- Keeps drips, and anything poked through the rear louvres, off live mains terminals inside a lab instrument.
- Datum: left wall's inner face x = 0, cabinet's rear face y = 0, shelf's top z = 0.
- Under it: a mains inlet at x 46.5 and an outlet at x 79.5, both at y 45 and up to 26 high; an earth stud at x 18.5, y 22.
- A power supply starts at x 101 and fills y 20 to 70, up to z 99. Its open terminals end at x 113.
- Louvre slots in the rear panel start at z 24 and go up. The panel's inner face is at y 1.2.
- Leads leave to the right, at y 78, between z 15 and 75.
- Fixing: two M4 screws come through the left wall at y 33 and 63, z 103. A toothed washer under each head cuts the wall's coat and carries the earth.
- It is fitted from above, after the shelf. The shelf ends at y 93.
- 600 a year.

The cover has to stop a probe from behind and water from above, while the fitter can still drop it over finished wiring. A folded hood does both. It is 2 mm DC01, turret-punched and powder coated, and being steel it can be earthed through its screws. For that, the threads in its collars must be masked from the powder, which insulates.

The top is 129.5 × 80 mm and ends 16.5 mm past the supply's last open terminal. Its underside is 12 mm above the supply.

The rear skirt goes right down to the shelf, because the louvre slots start only 24 mm above it. The front faces the closed inside of the cabinet, so a 60 mm skirt against drips is enough there. The right end stays open for the leads, and the supply's own case fills much of it.

An 18 mm flange on the left carries two drawn collars tapped M4. The screws therefore go in from outside the wall, with no nut to hold among the terminals.

CAD program (CadQuery, mm):

```python
"""Mains cover. A hood on the shelf that keeps drips, and what is poked through the louvres, off the mains terminals.

Here the left wall's inner face is x = -254.5, and z = 0 is the underside of the hood's top, 111 above the shelf's top. y = 0 is the cabinet's rear face.
"""

import math

import cadquery as cq

GAUGE = 2
LEFT = -256.5
IN_LEFT = LEFT + GAUGE
LIP = 18  # chassis flanges
DRAWN = {3: 1.3, 4: 1.7}
SHELF_Z = 236
HOOD_END, HOOD_Y, HOOD_Z, HOOD_FRONT = -125, (8, 88), 349, 60  # the cover over the mains terminals
HOOD_SCREWS = [(y, HOOD_Z - 8) for y in (33, 63)]
BEND = 2 * GAUGE  # outer radius of the bends
SETBACK = BEND + GAUGE / 2  # depth of the reliefs beside the bends


def flange(out, origin, width, height):
    """A flange bent down from the sheet, with its outer face through origin and a tongue back to the foot of the reliefs."""
    out = cq.Vector(*out)
    plane = cq.Plane(origin=origin, xDir=out, normal=out.cross(cq.Vector(0, 0, -1)))
    c = math.sqrt(0.5)
    return (
        cq.Workplane(plane)
        .moveTo(-SETBACK, 0)
        .lineTo(-BEND, 0)
        .threePointArc((-BEND + BEND * c, BEND - BEND * c), (0, BEND))
        .lineTo(0, height)
        .lineTo(-GAUGE, height)
        .lineTo(-GAUGE, BEND)
        .threePointArc((-BEND + GAUGE * c, BEND - GAUGE * c), (-BEND, GAUGE))
        .lineTo(-SETBACK, GAUGE)
        .close()
        .extrude(width / 2, both=True)
    )


y0, y1 = HOOD_Y
hood = cq.Workplane("XY").box(
    HOOD_END - IN_LEFT - SETBACK, y1 - y0 - 2 * SETBACK, GAUGE, centered=False
).translate((IN_LEFT + SETBACK, y0 + SETBACK, 0))

middle, width = (IN_LEFT + 6 + HOOD_END) / 2, HOOD_END - IN_LEFT - 6
for way, y, depth in ((-1, y0, HOOD_Z - SHELF_Z), (1, y1, HOOD_FRONT)):
    hood = hood.union(flange((0, way, 0), (middle, y, GAUGE), width, depth))
hood = hood.union(flange((-1, 0, 0), (IN_LEFT, (y0 + y1) / 2, GAUGE), y1 - y0 - 12, LIP))

# Threads in collars that are drawn out of the sheet
screws = [(y, z - HOOD_Z) for y, z in HOOD_SCREWS]
collars = (
    cq.Workplane("YZ", origin=(IN_LEFT + GAUGE, 0, 0))
    .pushPoints(screws)
    .circle((4 + GAUGE) / 2)
    .extrude(DRAWN[4])
)
threads = (
    cq.Workplane("YZ", origin=(IN_LEFT, 0, 0))
    .pushPoints(screws)
    .circle(4 / 2)
    .extrude(GAUGE + DRAWN[4])
)
hood = hood.union(collars).cut(threads)

result = hood
```
